A ball ramp swings on a 12.7 mm steel shaft, 650 mm long. One end must run in a ball bearing with a smaller bore, but the shaft is too long for the workshop's lathe. A separate end piece is wanted.

Measured from the shaft's end face:
- Inward, the shaft has a reamed socket, 8 mm in diameter and 18 mm deep, with a 0.4 mm chamfer.
- Outward, the bearing's inner ring rests against the end face. Its bore is 9.525 mm and its width 7.14 mm.
- Radial load: up to 200 N with knocks (estimate). The ramp is driven from the other end, so no torque passes here.
- The shaft swings through 35 degrees.
- The piece must never work loose, and won't be taken out again.

Make one a year.

With no torque to carry, a press fit is enough and no pin is needed. The piece is turned from C45 steel in one chucking, so that its two diameters share an axis.

The shank is 8.03 mm for the 8 mm socket, an interference of 0.03 mm. It is 16 mm long, twice its diameter, and leaves 2 mm at the bottom of the socket so that it can't strike before it is home.

The bearing seat is 9.53 mm, a light press in the 9.525 mm bore. It is 7.5 mm long and so carries the ring's full width. The step between the two diameters comes to rest on the shaft's end face and sets the depth.

The load acts about 3.6 mm out from the shank. At 200 N the moment is 720 N mm, and the 8 mm section sees about 14 MPa.

Each end has a 0.4 mm lead-in, one for the socket and one for the bearing.

The model, in FreeCAD:

```python
"""Journal."""

import FreeCAD as App
import Part
from FreeCAD import Vector

LEAD_IN = 0.4
JOURNAL, JOURNAL_LENGTH = 9.53, 7.5  # k6
SOCKET = 8
SHANK_L = 16
INTERFERENCE = 0.03
JOURNAL_STEPS = [(SOCKET + INTERFERENCE, -SHANK_L, 0), (JOURNAL, 0, JOURNAL_LENGTH)]


def stepped(steps):
    """Turns a part about z, with a lead-in at each end."""
    outline = [(d / 2, z) for d, start, end in steps for z in (start, end)]
    (r0, z0), (r1, z1) = outline[0], outline[-1]
    points = [(0, z0), (r0 - LEAD_IN, z0), (r0, z0 + LEAD_IN), *outline[1:-1], (r1, z1 - LEAD_IN), (r1 - LEAD_IN, z1), (0, z1)]
    profile = Part.makePolygon([Vector(r, 0, z) for r, z in points + points[:1]])
    return Part.Face(profile).revolve(Vector(0, 0, 0), Vector(0, 0, 1), 360)


journal = stepped(JOURNAL_STEPS)

result = journal
Part.show(result)
```
